Two of these in each module, 100,000 a year, carry a swing handle on a zinc nose. Measure outward from the nose's side face.

The nose offers a plain hole, 1.1 mm across and 2.5 deep. First comes a sliding strip, from 0.15 to 0.65, with a slot 1.6 high whose end stops against the pin. Next is the handle's arm, from 0.75 to 1.25, with a 1.6 hole; it must turn freely and not come off.

Worst case, with the handle forced past its stop: the arm pushes 34 N rearward and 15 N upward at 1.0, and the strip pushes 34 N forward at 0.4. The next module leaves 3.2 mm of room outside the nose. Nothing can be reached from inside the nose.

With no access from inside, the pin has to hold by being pressed in. A knurl 1.2 mm across bites into the 1.1 mm hole; at 2.3 mm long it stops short of the bottom.

The journal is 1.5 mm across, 0.1 mm under the slot and the hole. Its shoulder seats on the nose, which fixes its length at 1.35 mm whatever the press force. That leaves the arm 0.1 mm free on each side. A 2 mm head, 0.7 mm high with a rounded edge, keeps the arm on and ends 2.05 mm out.

Bending is worst at the nose's face: 34 x (1.0 - 0.4) = 20 N·mm one way and 15 the other, 25 together. Over a 1.1 mm core that is 25 / 0.131 = 190 MPa, which suits cold-headed stainless 304. Heading makes shank, shoulder and head without cutting, and the knurl is rolled.

The part in OpenSCAD (millimetres):

```openscad
// Pivot pin.

$fn = 96;

STRIP_T = 0.5;
CHEEK_GAP = 0.15;
BAIL_GAP = 0.1;
PIN_HEAD_D = 2;
PIN_HEAD_H = 0.7;
PIN_HEAD_R = 0.5;
JOURNAL_D = 1.5;
KNURL_D = 1.2;
KNURL_L = 2.3;
JOURNAL_L = CHEEK_GAP + 2 * STRIP_T + 2 * BAIL_GAP;

// Half section of the pivot pin; its shoulder lies at z = 0.
top = JOURNAL_L + PIN_HEAD_H;

module pin() {
    steps = $fn / 4;
    rotate_extrude()
        polygon(concat(
            [
                [0, -KNURL_L],
                [KNURL_D / 2 - 0.1, -KNURL_L],
                [KNURL_D / 2, 0.2 - KNURL_L],
                [KNURL_D / 2, 0],
                [JOURNAL_D / 2, 0],
                [JOURNAL_D / 2, JOURNAL_L],
                [PIN_HEAD_D / 2, JOURNAL_L]
            ],
            [
                for (i = [0 : steps])
                    let (a = 90 * i / steps)
                    [PIN_HEAD_D / 2 - PIN_HEAD_R + PIN_HEAD_R * cos(a),
                     top - PIN_HEAD_R + PIN_HEAD_R * sin(a)]
            ],
            [[0, top]]
        ));
}

pin();
```
